Design the main cover round a four-channel pipetting head. It closes the front and both sides; top and bottom stay open. Measure from the head's middle, seen from the front, and from the front face and lower edge of the upright plate at its back.

- **Back plate:** 6.35 mm thick. Its right edge is at 59 mm; to the left it runs on behind a fixed tower.
- **Tower:** its side is 63 mm left, so that side can't be reached with a tool.
- **Mechanism:** reaches 57 mm to each side.
- **Cap:** sits on top at 342 mm. It is 124 mm wide, with its front 240 mm forward and corners of 30 mm left, 14 mm right.
- **Ribbed panel:** fills the top 52 mm, from 176 mm forward on the left side round to 34 mm right.
- **Front cover:** bonded over the left front corner. Status lamps must shine into it between 166 and 261 mm high.

Wiped with 70% ethanol; 150 a year.

Three walls with two upright corners can be made from one flat sheet. It is 3 mm ABS, cut with all its openings and then bent hot, which needs no mould.

- **Width:** 124 mm outside, to match the cap. Inside, 118 mm leaves 2 mm each side of the mechanism and 1 mm outside to the tower.
- **Left edge:** no screwdriver gets in beside the tower. Two tabs, 20 mm high, plug into slots in the back plate instead, and the wall itself stops 3.5 mm short of the plate.
- **Right edge:** runs on over the plate's edge and takes two M3 screws from the side. The cover goes on from the front, tabs first, and these screws hold it.
- **Openings:** the upper one takes the ribbed panel. The lower one goes round the left corner to 8 mm left of the middle and lets the lamps through. The front cover hides its cut edges.

The model, in CadQuery:

```python
"""Head shell. x runs to the right, y to the back and z up; the brief's datum is at x = -52, y = 625.65, z = 318."""

import cadquery as cq

PLATE = 6.35
WALL = 3


def pair(half, middle=0):
    return middle + half, middle - half


HEAD_X, HEAD_W, HEAD_FRONT, HEAD_Z, CAP_Z, GRILLE_Z, GRILLE_END = -52, 124, 386, (318, 660), 685, 608, (-18, 450)
HEAD_R, HEAD_L = pair(HEAD_W / 2, HEAD_X)
MOUNT_Y = 632 - PLATE
WINDOW_Z = (484, 579)
HEAD_SCREWS = [(MOUNT_Y + PLATE / 2, z) for z in (360, 600)]
HEAD_TABS = [(HEAD_L + WALL / 2, MOUNT_Y, z) for z in (425, 635)]  # the left wall plugs into the back plate


def block(xs, ys, zs):
    size = [b - a for a, b in (xs, ys, zs)]
    return cq.Workplane("XY").box(*size, centered=False).translate((xs[0], ys[0], zs[0]))


head_wall = (
    cq.Workplane("XY", origin=(0, 0, HEAD_Z[0]))
    .moveTo(HEAD_L, MOUNT_Y - 3.5)
    .lineTo(HEAD_L, HEAD_FRONT + 30)
    .tangentArcPoint((30, -30))
    .lineTo(HEAD_R - 14, HEAD_FRONT)
    .tangentArcPoint((14, 14))
    .lineTo(HEAD_R, 632)
    .lineTo(HEAD_R - WALL, 632)
    .lineTo(HEAD_R - WALL, HEAD_FRONT + 14)
    .tangentArcPoint((WALL - 14, WALL - 14))
    .lineTo(HEAD_L + 30, HEAD_FRONT + WALL)
    .tangentArcPoint((WALL - 30, 30 - WALL))
    .lineTo(HEAD_L + WALL, MOUNT_Y - 3.5)
    .close()
    .extrude(HEAD_Z[1] - HEAD_Z[0])
)
screw_holes = (
    cq.Workplane("YZ", origin=(HEAD_R - WALL, 0, 0))
    .pushPoints(HEAD_SCREWS)
    .circle(3.4 / 2)
    .extrude(WALL)
)
tabs = cq.Workplane("XY").pushPoints(HEAD_TABS).box(WALL, 2 * PLATE, 20)

result = (
    head_wall
    .cut(block((-200, GRILLE_END[0]), (0, GRILLE_END[1]), (GRILLE_Z, CAP_Z)))
    .cut(block((-200, -60), (0, 425), WINDOW_Z))  # lets the boards' lamps through
    .cut(screw_holes)
    .union(tabs)
)
```
